The top lid of a floor-cleaning robot swings on two hinges, each with one pin. We need 200,000 pins a year.

Along the hinge axis, from its inner end:
- lid ear from 0 to 13.7 mm, bore 3.0 mm
- shell ear from 14 to 28 mm, bore 3.1 mm
- lid ear from 28.3 to 42 mm, bore 3.0 mm

All ears are moulded PC-ABS. The lid opens by 105 degrees, several times a week. The pin goes in from the outer end, by hand press, and must then stay put for life with no further part. It may stand out by 1 mm at most at either end. If someone lifts the full robot by its open lid, each hinge carries 17 N. The air is indoor air, at times damp.

The pin has to slide through three bores and then hold in the last. I make it a plain steel pin, 42 mm long and flush with both ears, with a shank of 2.94 mm. That leaves 0.16 mm of play in the shell's ear, where it turns.

The last 7 mm are knurled to 3.06 mm. They bite into the outer lid ear, whose bore is 3.0, so the pin turns with the lid and needs no clip. The knurl touches nothing until the pin is nearly home. A small taper at the leading end finds the bores.

As an upper bound, 17 N in the middle of a 28 mm span gives 119 N mm, or 48 MPa, which soft steel carries easily. Such steel suits heading from wire with a rolled knurl, the cheap way at 200,000 a year. Zinc plating deals with the damp.

The model, in build123d:

```python
"""Hinge pin."""

from build123d import *

AXLE_D, KNURL_RISE = 3, 0.03  # the lid ears' bore, and how far the knurl stands over it in radius
KNUCKLE_X = (34, 48, 62, 76)
HINGE_PIN_L = KNUCKLE_X[3] - KNUCKLE_X[0]


def poly(*points, r=0, grow=0):
    clockwise = sum((b[0] - a[0]) * (b[1] + a[1]) for a, b in zip(points, points[1:] + points[:1])) > 0
    with BuildSketch() as outline:
        Polygon(*(points[::-1] if clockwise else points), align=None)
        if grow:
            offset(amount=grow, kind=Kind.INTERSECTION)
        if r:
            fillet(outline.vertices(), r)
    return outline.sketch


def spun(profile, at=(0, 0), arc=360, start=0):
    """A profile of (radius, z) revolved about an upright axis."""
    solid = Solid.revolve(Plane.XZ * profile.face(), arc, Axis.Z)
    return Part([Pos(*at) * Rot(0, 0, start) * solid])


def knurled_pin(length, knurl):
    """The profile of a pin that slides through its holes, until its knurled end bites into the last."""
    shank, crest = AXLE_D / 2 - KNURL_RISE, AXLE_D / 2 + KNURL_RISE
    return [(0, 0), (shank - 0.3, 0), (shank, 0.4), (shank, length - knurl), (crest, length - knurl + 0.3), (crest, length), (0, length)]


HINGE_PIN = knurled_pin(HINGE_PIN_L, 7)

with BuildPart() as hinge_pin:
    add(spun(poly(*HINGE_PIN)))

result = hinge_pin.part
```
